This part presses a glued-on foam pad, 305 x 178 mm, onto the caps of a rack of vials while they are shaken. From its centre, it is carried at (±175, 0) by two aluminium collars, whose 31 mm necks pass down through it and whose 44 mm shoulders rest on top; they are joined to it permanently, and it should cover their full width. The vials may push up with 100 N, under which it should bend less than 1 mm between the collars; people lift it by hand many times a day, so it may weigh 1 kg at most, and it is wiped with ethanol; 1,000 a year.

Stiffness against weight decides this plate. Taken as a beam over the 350 mm between collars, with all 100 N in the middle, a 184 mm wide aluminium plate bends 0.7 mm at 5 mm thick and 1.3 mm at 4 mm. So it is 5 mm, and weighs about 0.86 kg. Steel of that thickness would weigh 2.5 kg.

The alloy is 5052-H32, which welds well to the aluminium collars. A flat laser-cut blank needs no tooling, and is painted after welding.

The outline follows the pad with 2 mm to spare at each end and 3 mm front and back. It then tapers to a point beyond each collar, about 201 mm from the centre, which covers the 44 mm shoulders without the weight of a full rectangle. All corners are rounded at 6 mm, since hands take hold there. Laser cutting leaves the edges of the top and bottom faces sharp enough to cut a hand, so all round the outline they are chamfered by 0.4 mm before the plate is painted.

The two holes are 31.5 mm, 0.25 mm of clearance round each neck, so a jig can set the collars' spacing before they are welded.

The part in FreeCAD (millimetres):

```python
"""Top plate."""

import FreeCAD as App
import Part
from FreeCAD import Vector

POST_X = 175
POSTS = [(-POST_X, 0), (POST_X, 0)]
PAD_W = 305
PLATE_D, PLATE_T, PLATE_TIP, PLATE_R = 184, 5, 202, 6
COLLAR_NECK = 31
NECK_PLAY = 0.5
EDGE_BREAK = 0.4  # all round the outline, top and bottom, where hands take hold

x, y = PAD_W / 2 + 2, PLATE_D / 2
corners = [(PLATE_TIP, 0), (x, y), (-x, y), (-PLATE_TIP, 0), (-x, -y), (x, -y)]
outline = Part.makePolygon([Vector(px, py, -PLATE_T) for px, py in corners + corners[:1]])
plate = Part.Face(outline).extrude(Vector(0, 0, PLATE_T))
plate = plate.makeFillet(PLATE_R, [e for e in plate.Edges if e.BoundBox.ZLength > PLATE_T / 2])
plate = plate.makeChamfer(EDGE_BREAK, [e for e in plate.Edges if e.BoundBox.ZLength < PLATE_T / 2])

for px, py in POSTS:
    plate = plate.cut(
        Part.makeCylinder((COLLAR_NECK + NECK_PLAY) / 2, PLATE_T, Vector(px, py, -PLATE_T))
    )

result = plate
Part.show(result)
```
